A robot joint locks when a solenoid drops a 4 mm pin between the spokes of a star on the motor shaft. You're designing the piece that holds the solenoid.

Take z = 0 at the top of the end shield and x outward from the shaft. The star is Ø66 and spins at z = 10 to 12. The pin's axis is at x = 30, parallel to the shaft. The solenoid is Ø13 and stands on a threaded nose, M8 × 0.75 and 3 mm long, which also guides the pin, so the nose should end close above the star. The shield has two M3 threads at x = 45, y = ±8. A circuit board lies at z = 22, with a Ø14 hole that the 25 mm long solenoid passes through, and the housing's bore is Ø111.

Locking can put 54 N on the pin, sideways. Indoors, dry, up to 300 a year.

The pin needs its guide right above the star, while the fixing has to stay outside it. That gives an angle: a leg on the shield and an arm that reaches inward over the star. It is milled from 6061, 24 mm wide, with no tooling to pay for.

The leg runs from x = 36 to 49, which leaves 3 mm to the star's rim, and its outer corners stay about 5 mm inside the housing's bore. At 13 mm thick it hardly notices 54 N, and it gives the two M3 screws a full-length hole each.

The arm is 3 mm thick, from z = 13 to 16, exactly the length of the solenoid's nose. The pin leaves its guide 1 mm above the star, so the side load has almost no lever. The arm ends at x = 24, with 2 mm of metal beyond the M8 thread. Cap heads on top reach z = 19, under the board.

The part in build123d (millimetres):

```python
"""Large brake bracket. Here z counts from the joint's coupling face: the top of the end shield, the brief's z = 0, lies at z = 70.5."""

import math
from types import SimpleNamespace
from build123d import *

CLEARANCE = {3: 3.4, 4: 4.5, 5: 5.5, 6: 6.6, 8: 9}
COLLAR = 2  # bright edge of the output flange
RUNNING_GAP = 0.5
GEAR_Z = 7  # face of the flange that the circular spline is bolted to
WALL_LIP = 1
SHIELD_T = 7
SHIELD_PILOT = 2
SHIELD_LIP = 1
TAIL_PLAY = 0.05
BRAKE_SHIM = 1
CODE_HUB_T = 4.2
CODE_GAP = 2
MAGNET_GAP = 1.3
BOARD_T = 1.6
PLATE_POST = 6
PLATE_T = 2
POWER_STAGE_H = 1.1  # transistors under the gap pad
BRIDGE_PAD_T = 1
SOLENOID_NOSE = (8, 3)
SOLENOID_PITCH = 0.75
BRACKET_TIP = 6
BRACKET_GAP = 1
CAP_WALL = 2.5


def module(**sizes):
    """One size of joint module, with the levels that follow from its stack."""
    j = SimpleNamespace(**sizes)
    j.housing_z = COLLAR + RUNNING_GAP
    j.bearing_z = GEAR_Z - j.bearing_w
    j.spline_end = GEAR_Z + j.spline_w
    j.winding_d = j.stator_d - 2 * j.stator_rim
    j.shield_z = j.stack_z + j.stack + SHIELD_PILOT + 0.5
    j.wall_d, j.wall_end = j.gear_pcd - 7, j.seat_z + j.wall_t
    j.shaft_seal_end = j.wall_end - WALL_LIP
    j.shield_top = j.shield_z + SHIELD_T
    j.recess_z = j.stack_z + j.stack + j.end_turns + 1
    j.rear_bearing_z = j.shield_z + 1
    j.rear_bearing_end = j.rear_bearing_z + j.bearing_w
    j.lip_end = j.rear_bearing_end + SHIELD_LIP
    j.tail_d = j.journal - TAIL_PLAY
    j.shim_z = j.lip_end + RUNNING_GAP + j.spring_seat_t
    j.spring_z = j.shim_z + BRAKE_SHIM
    j.flats_z = j.spring_z + j.spring_room - 0.5
    j.star_z = j.spring_z + j.spring_room + j.brake_plate_t + j.lining_t
    j.star_end = j.star_z + j.star_t
    j.lining_z = (j.star_z - j.lining_t, j.star_end)
    j.brake_plate_z = (j.lining_z[0] - j.brake_plate_t, j.star_end + j.lining_t)
    j.circlip_z = j.brake_plate_z[1] + j.brake_plate_t
    j.spring_force = j.spring_rate * (j.spring_free - j.spring_room)
    j.solenoid_z = j.star_end + BRACKET_GAP + SOLENOID_NOSE[1]
    j.board_z = j.shield_top + j.board_post
    j.shaft_end = j.board_z - CODE_GAP
    j.code_ring_z = j.shaft_end - CODE_HUB_T
    j.plate_z = j.board_z + BOARD_T + PLATE_POST
    j.pad_z = j.board_z + BOARD_T + POWER_STAGE_H
    j.pad_end = j.pad_z + BRIDGE_PAD_T if j.bridged else j.plate_z
    j.output_ring_z = j.board_z + BOARD_T + MAGNET_GAP
    j.tube_end = j.plate_z + PLATE_T + 2
    j.post_angles = [180 / j.posts + k * 360 / j.posts for k in range(j.posts)]
    j.post_groups = [[angle for angle in j.post_angles if (90 < angle < 270) == far] for far in (False, True)]  # near the port, and away from it
    j.cap_seats = [j.plate_z + PLATE_T + length + CAP_WALL for length in j.cap_posts]
    j.motor_bay, j.brake_bay = 360 / j.posts, -360 / j.posts
    return j


LARGE = module(
    name="Large", neck_d=116, barrel_d=120, cross=65.5, port=70.5, blend=6, rim_z=111, rim_slant=13,
    cap_top=130, cap_top_d=116, cap_slant=8, cap_edge=6, posts=4, post_r=50,
    flange_screws=12, flange_pcd=106,  # for the upper arm's bolted flanges
    room_d=111, port_room_d=108, socket_d=98, dish_d=86, web_z=2, hub_d=44, hub_z=-7.5,
    clamped=True, clock_angle=7.5,
    gear_size=25, gear_d=110, spline_d=85, spline_w=10, pitch_d=63.5, brim_t=3, seat_z=40, roller=3.5,
    gear_screws=12, gear_m=4, gear_pcd=102, gear_screw_l=30, output_pcd=77, output_screw_l=25,
    stator_d=85, stack=13, stack_z=48, stator_rim=1.7, end_turns=5.5, gap_d=63, rotor_bore=51,
    bearing="6805", journal=25, bearing_d=37, bearing_w=7, inner_ring_d=28.8, cam_seat=28, shaft_bore=21,
    disc_d=100, land_d=30, shaft_seal_d=40, wall_t=1.5, shield_screw_angle=30, wave_bore=31, wave_t=0.4, wave_free=3, wave_rate=38,
    tube_d=19, tube_tip_d=18, tube_bore=16, code_disc_d=42, code_hub_d=32, code_ring_d=34, pole_w=1.5,
    board_d=108, board_post=22, cap_posts=(28, 18), plate_flat=35, bay_r=41, pad=(-29, 0, 12, 36), bridged=True,
    bus_socket=(9.6, 9.6, 12.8, 19.6), motor_socket=(18, 9.6, 12.8, 19.6), bus_spread=7.5, motor_offset=12, brake_offset=-8, lead_offset=-16, lead_r=41,
    star_d=66, star_t=2, lining_d=36, lining_bore=26, lining_t=1, brake_plate_t=1.5, flats=23.5,
    spring_d=35, spring_bore=25.6, spring_t=0.5, spring_room=3, spring_free=6.6, spring_rate=42, spring_seat_t=1, slip_torque=165,
    circlip=SimpleNamespace(t=1.2, groove=23.9, back=3, lug=4.4, lug_w=4, gap=4.2, hole=2),  # DIN 471
    brake_r=30, bracket_leg=(36, 49), bracket_w=24, bracket_screw=(45, 8), bracket_screw_l=22,
    bus_pitch=4.2, motor_pitch=5.7, pin_hole=1.5, wire_d=2.2, lead_hole=8, rated=67, peak=150, peak_amps=19,
)
UP = (Align.CENTER, Align.CENTER, Align.MIN)
DOWN = (Align.CENTER, Align.CENTER, Align.MAX)


def broken(corners):
    """An outline's points; a corner (r, z, c) is chamfered by c."""
    points = []
    for before, (r, z, *c), after in zip([corners[-1], *corners], corners, [*corners[1:], corners[0]]):
        for other in (before, after) if c else (None,):
            share = c[0] / math.dist((r, z), other[:2]) if c else 0
            points.append((r + share * (other[0] - r), z + share * (other[1] - z)) if c else (r, z))
    return points


def half_section(corners):
    """The sketch of a turned piece, as radius and height."""
    with BuildSketch(Plane.XZ) as section:
        Polygon(*broken(corners), align=None)
    return section.sketch


FLIP = Rot(180, 0, 0)


def drilled(diameter, depth):
    """A hole down from each active place."""
    Cylinder(diameter / 2, depth, align=DOWN, mode=Mode.SUBTRACT)


def bracket_screw_places(j, z):
    x, y = j.bracket_screw
    return [Pos(x, side * y, z) for side in (-1, 1)]


def angle_section(j, tip, leg, back, under, top):
    """The sketch of a leg that stands on the end shield, with an arm that reaches toward the axis."""
    return half_section([(leg, j.shield_top), (back, j.shield_top), (back, top), (tip, top), (tip, under), (leg, under)])


def bracket_sizes(j):
    return j.brake_r - BRACKET_TIP, *j.bracket_leg, j.star_end + BRACKET_GAP, j.solenoid_z


j = LARGE

m, depth = SOLENOID_NOSE
core = round(m - SOLENOID_PITCH, 1)
with BuildPart() as part:
    extrude(angle_section(j, *bracket_sizes(j)), j.bracket_w / 2, both=True)
    with Locations((j.brake_r, 0, j.solenoid_z)):
        drilled(m, depth + 2)
        drilled(core, depth + 5)
        with Locations(Pos(0, 0, -depth - 5) * FLIP):  # the drill's point, which is clear of the leg and cuts only air
            Cone(core / 2, 0, 0.3 * core, align=UP, mode=Mode.SUBTRACT)
    with Locations(*bracket_screw_places(j, j.solenoid_z)):
        drilled(CLEARANCE[3], j.solenoid_z - j.shield_top)

result = part.part
```
